Two of these clamp an adjustable stop to the cast iron table of a manual shear, so 600 are needed a year. Each runs in a slot 22 mm wide that turns a right angle with wall radii of 19 and 41 mm; the table is 20 mm thick there, and its underside is milled flat over a width of 44 mm. From above comes the M10 stud of a hand knob, which reaches 15 mm below the table top and is tightened with about 6 Nm: the nut must not spin with it, must follow the slot round the bend when loosened, and must stay below the table top, in a dusty, unheated workshop.

The nut needs a neck that can't spin and a head that grips from below. An 18 mm square measures 25.5 mm across its corners, more than the 22 mm slot, so it locks against the knob's torque. In the bend it turns with the slot: on the middle line its corners run at a radius of 40 mm, inside the outer wall's 41.

The neck is 18 mm high and ends 2 mm below the table top, so the knob clamps the stop onto the table and not onto the nut. 13 mm of the stud then sit in the thread.

The head is a round of 38 mm, 8 mm thick, and stays on the milled track whichever way the nut is turned. 6 Nm on M10 pulls with about 6 / (0.2 x 0.01) = 3 kN. Spread over the 280 mm² that bear beside the slot, that is 11 MPa, which is mild for cast iron.

The nut is turned from C45 bar, and the neck is then milled square.

CAD program (FreeCAD, mm):

```python
"""Sliding nut. Origin: in the face that grips the table's underside. The square neck passes the slot's bend, but can't spin."""

import FreeCAD as App
import Part
from FreeCAD import Vector

SLIDER_NECK, SLIDER_HEAD, SLIDER_NECK_H, SLIDER_HEAD_H = 18, 38, 18, 8

head = Part.makeCylinder(SLIDER_HEAD / 2, SLIDER_HEAD_H, Vector(0, 0, -SLIDER_HEAD_H))
head = head.makeChamfer(1, [e for e in head.Edges if isinstance(e.Curve, Part.Circle)])
neck = Part.makeBox(SLIDER_NECK, SLIDER_NECK, SLIDER_NECK_H, Vector(-SLIDER_NECK / 2, -SLIDER_NECK / 2, 0))
hole = Part.makeCylinder(5, SLIDER_HEAD_H + SLIDER_NECK_H + 2, Vector(0, 0, -SLIDER_HEAD_H - 1))
nut = head.fuse(neck).cut(hole).removeSplitter()

result = nut
Part.show(result)
```
